A floor robot's obstacle sensor looks out through its moving bumper, and this part closes the opening against dust while passing the sensor's infrared light. Measured from the robot's upright centre axis and the floor, the opening is 68 mm wide with 4 mm corners, from 35 to 63 mm high, in an ABS wall whose inside face is a near-cylinder of 156 mm radius; the sensor's lenses end 144 mm ahead of the axis, span 45 mm and sit at 50 mm height. The bumper carries the part 3.5 mm back toward the sensor in every hit, through a gap in the body 75 mm wide and 31 to 66 mm high, and 200,000 are needed a year.

The light should cross a flat sheet of even thickness, yet the wall around it is curved. So the part is a shallow dish: a flat pane, 1.5 mm thick, with a rim that runs forward and is trimmed to the bumper's inside radius. The rim is about 1.7 mm thick and lands all round the opening, where it is welded by ultrasound. A plain end would melt unevenly, which could leave gaps for dust. So a pointed ridge follows the curved end along its middle, all the way round, 0.4 mm high and 0.8 mm wide at its foot, which melts first and makes the joint.

The pane's back face lies at 148.5 mm. After a 3.5 mm hit it is at 145, still 1 mm clear of the lenses at 144. Set further forward, a flat pane would soon meet the curved wall at its ends, where the inside face is only about 152 mm ahead of the axis.

Infrared-clear polycarbonate passes the sensor's light and stands knocks. It is injection moulded. One degree of draft on the rim, inside and out, lets it leave an open-and-shut mould, and a 0.9 mm fillet at the rim's root avoids a sharp corner that could crack.

CAD program (build123d, mm):

```python
"""Front window."""

import math
from build123d import *

BUMPER_WALL = 2.3
DRAFT = 1
BLEND = 0.9
WINDOW_X = 34
WINDOW_Z = (35, 63)
WINDOW_FLOOR_Y = 150
BUMPER_R = 158.6
WELD_RIDGE, RIM_MIDDLE = 0.4, 0.86  # the ridge's height, and how far outside the window's outline it runs


def slope(angle):
    return math.tan(math.radians(angle))


def rect(x0, x1, y0, y1, r=0):
    return [(x0, y0, r), (x1, y0, r), (x1, y1, r), (x0, y1, r)]


def closed(corners):
    """A wire through corners, each one point or the three points of an arc."""
    edges = []
    for here, onward in zip(corners, corners[1:] + corners[:1]):
        if len(here) == 3:
            edges.append(Edge.make_three_point_arc(*here))
        if (onward[0] - here[-1]).length > 1e-5:
            edges.append(Edge.make_line(here[-1], onward[0]))
    return Wire(edges)


def outline(points, grow=0, z=0):
    """A closed outline through (x, y) or (x, y, corner radius), moved outward by grow."""
    if sum(a[0] * b[1] - a[1] * b[0] for a, b in zip(points, points[1:] + points[:1])) < 0:
        points = points[::-1]
    spots, corners = [Vector(p[0], p[1], z) for p in points], []
    for k, spot in enumerate(spots):
        a, b = (spot - spots[k - 1]).normalized(), (spots[(k + 1) % len(spots)] - spot).normalized()
        turn = math.atan2(a.X * b.Y - a.Y * b.X, a.dot(b))
        out = Vector(a.Y + b.Y, -a.X - b.X).normalized()
        corner = spot + out * (grow / math.cos(turn / 2))
        if len(points[k]) > 2 and points[k][2]:
            r = max(points[k][2] + grow * math.copysign(1, turn), 0.2)
            leg, rise = r * math.tan(abs(turn) / 2), math.copysign(r / math.cos(turn / 2) - r, turn)
            corners.append((corner - a * leg, corner - out * rise, corner + b * leg))
        else:
            corners.append((corner,))
    return closed(corners)


def prism(points, z0, z1, draft=DRAFT, grow=0, shape=outline):
    """An outline extruded from z0, where it has its size, to z1; it narrows on the way by the draft."""
    if not draft:
        return Solid.extrude(Face(shape(points, grow, z0)), (0, 0, z1 - z0))
    return Solid.make_loft([shape(points, grow, z0), shape(points, grow - abs(z1 - z0) * slope(draft), z1)], ruled=True)


def along_y(points, y0, y1, draft=0, **more):
    """A prism of an outline in (x, z)."""
    return Plane.XZ * prism(points, -y0, -y1, draft, **more)


def turned(profile, at=(0, 0)):
    """A profile of (r, z) or (r, z, corner radius) revolved about the upright through at."""
    return Pos(at[0], at[1]) * Solid.revolve(Face(Plane.XZ * outline(profile)), 360, Axis.Z)


def cut(solids):
    add(solids, mode=Mode.SUBTRACT)


def keep(solid):
    add(solid, mode=Mode.INTERSECT)


def hollows(piece, room=False):
    """The sharp inside edges of a piece, or those that a room will leave in it."""
    sides, found = {}, ShapeList()
    for face in piece.faces():
        for edge in face.edges():
            sides.setdefault(edge, []).append(face)
    for edge, faces in sides.items():
        if len(faces) == 2:
            a, b = (face.normal_at(edge @ 0.5) for face in faces)
            if abs(a.dot(b)) < 0.75 and room != (faces[0].distance_to(edge @ 0.5 + (b - a * a.dot(b)) * 0.03) < 0.015):
                found.append(edge)
    return found


def bumper_room(grow=0):
    return turned([(0, 10), (BUMPER_R - BUMPER_WALL + 0.175 + grow, 10), (155.4 + grow, 75.3), (0, 75.3)])


def ridge_section(edge, t):
    """The weld ridge's triangle at t along an edge of its plan, on the bumper's inside face; its base is sunk 0.1 into the rim."""
    spot, way, corners = edge @ t, edge % t, []
    low, high = BUMPER_R - BUMPER_WALL + 0.175, 155.4  # the radii of bumper_room
    for off, rise in ((0, WELD_RIDGE), (WELD_RIDGE + 0.1, -0.1), (-WELD_RIDGE - 0.1, -0.1)):
        x, z = spot.X - off * way.Y, spot.Y + off * way.X
        r = low + (high - low) * (z - 10) / 65.3 + rise
        corners.append((Vector(x, math.sqrt(r * r - x * x), z),))
    return closed(corners)


window = rect(-WINDOW_X, WINDOW_X, *WINDOW_Z, 4)
with BuildPart() as pane:
    add(along_y(window, WINDOW_FLOOR_Y - 1.5, 158, DRAFT, grow=1.8))
    cut(along_y(window, 159, WINDOW_FLOOR_Y, DRAFT, grow=0.1))
    fillet(hollows(pane), BLEND)
    keep(bumper_room())
    # the energy director on the rim's end, which melts into the bumper's wall
    add([Solid.make_loft([ridge_section(edge, k / 4) for k in range(5)]) for edge in outline(window, RIM_MIDDLE).edges()])

result = pane.part
```
